Thumb latch that holds the slide-out bin in a robot vacuum. The bin comes out toward +y; z is height above the floor; x = 0 is the middle.

- The latch rides in the bin, under a cover from z = 74 to 76. Openings in the cover: 30.5 × 11.5 mm at y = 152, and 16.5 × 5.5 mm at y = 139.5.
- It must catch a fixed rib on the robot's shell, whose front face is at y = 142.1, from z = 77 up to the ceiling at 80. It should snap past the rib when the bin is pushed home. From y = 144.4 the shell has a notch for the key, 32 mm wide and open to the rear.
- Below, at y = 152, a spring stands on a seat at z = 50: 9 mm outside, 7.8 mm inside, 22 mm long when home, 0.3 N/mm. A cross 4.2 mm wide rises from the seat to z = 66.
- Thumb force up to 30 N; a pull on the locked bin, 30 N.
- Dusty, never greased.
- 60,000 a year.

Key, hook and spring guide move together, so they are one moulding. Acetal slides on the neighbouring plastic without grease.

A 2 mm flange under the cover stops the latch going up. The key passes through the large opening to z = 85, where a thumb finds it. The hook passes through the small one to 79.4 mm, and overlaps the rib by 2.4 mm. Its rear face is upright, so a pull on the bin doesn't press it down. Its front slopes at about 35 degrees, so the rib pushes it down as the bin goes home.

Under the flange hangs a sleeve 7.5 mm across, inside the spring. Its 5 mm bore runs on the cross. It ends at 53.6 mm, so the travel is 3.6 mm before it meets the seat. The hook then clears the rib by 1.2 mm, and a hard thumb loads the sleeve, not the spring.

Key and hook are hollowed from below, mostly to walls of 1.3 to 2 mm. Beside the bore the key is still up to 4.2 mm thick, so its top may show a sink mark there; the latch works all the same. The hook still has about 58 mm² in shear, or 0.5 MPa at 30 N.

The part in CadQuery (millimetres):

```python
"""Latch."""

from math import radians, tan
import cadquery as cq

DRAFT = 0.6
WALL = 2.0
RIB_Z = 77
CEILING_Z = 80
TOP_Z = 85.5
BIN_TOP = 74
LATCH_Y, LATCH_KEY, LATCH_HOOK, LATCH_TRAVEL, LATCH_SEAT = 152, (30, 11), (16, 137, 142), 3.6, 50


def prism(x0, x1, y0, y1, z0, z1, r=0, lean=DRAFT):
    """A rectangle at z0, extruded up to z1. It narrows on the way by lean degrees a side."""
    sketch = cq.Sketch().rect(x1 - x0, y1 - y0)
    if r:
        sketch = sketch.vertices().fillet(r).reset()
    origin = ((x0 + x1) / 2, (y0 + y1) / 2, z0)
    return cq.Workplane("XY", origin=origin).placeSketch(sketch).extrude(z1 - z0, taper=lean)


def post(at, d, z0, z1, lean=DRAFT):
    """A round boss or hole, d across at z0."""
    length = abs(z1 - z0)
    return cq.Solid.makeCone(
        d / 2, d / 2 - length * tan(radians(lean)), length,
        cq.Vector(*at, z0), cq.Vector(0, 0, 1 if z1 > z0 else -1),
    )


def make_latch():
    """Key and hook in one. Its spring holds it up against the cover, and the hook behind a rib of the shell."""
    (length, depth), (width, y0, y1) = LATCH_KEY, LATCH_HOOK
    base, tip = BIN_TOP - WALL, CEILING_Z - 0.6

    hook = (
        cq.Workplane("YZ")
        .polyline([(y0, BIN_TOP), (y1, BIN_TOP), (y1 - 0.06, tip), (y1 - 0.8, tip), (y0 + 0.03, RIB_Z - 0.6)])
        .close()
        .extrude(width, both=True)
        .intersect(prism(-width / 2, width / 2, y0 - 1, y1 + 1, BIN_TOP, TOP_Z))
    )
    key = prism(-length / 2, length / 2, LATCH_Y - depth / 2, LATCH_Y + depth / 2, BIN_TOP, TOP_Z - 0.5, 3)

    latch = (
        prism(-length / 2 - 2, length / 2 + 2, y0 - 1.5, LATCH_Y + depth / 2 + 1.5, base, BIN_TOP, 3, 0)
        .union(key)
        .union(hook)
    )

    pocket_width = depth - 3.6
    for x in (9, -9):
        latch = latch.cut(
            prism(x - 4.2, x + 4.2, LATCH_Y - pocket_width / 2, LATCH_Y + pocket_width / 2, base, TOP_Z - 2.5, 1.2)
        )
    latch = latch.cut(prism(1.5 - width / 2, width / 2 - 1.5, y0 + 2, y1 - 1.3, base, RIB_Z - 0.6))

    return (
        latch
        .union(post((0, LATCH_Y), 7.5, base, LATCH_SEAT + LATCH_TRAVEL, 0.5))
        .cut(post((0, LATCH_Y), 5, LATCH_SEAT, TOP_Z - 2.5, 0.5))
    )


result = make_latch()
```
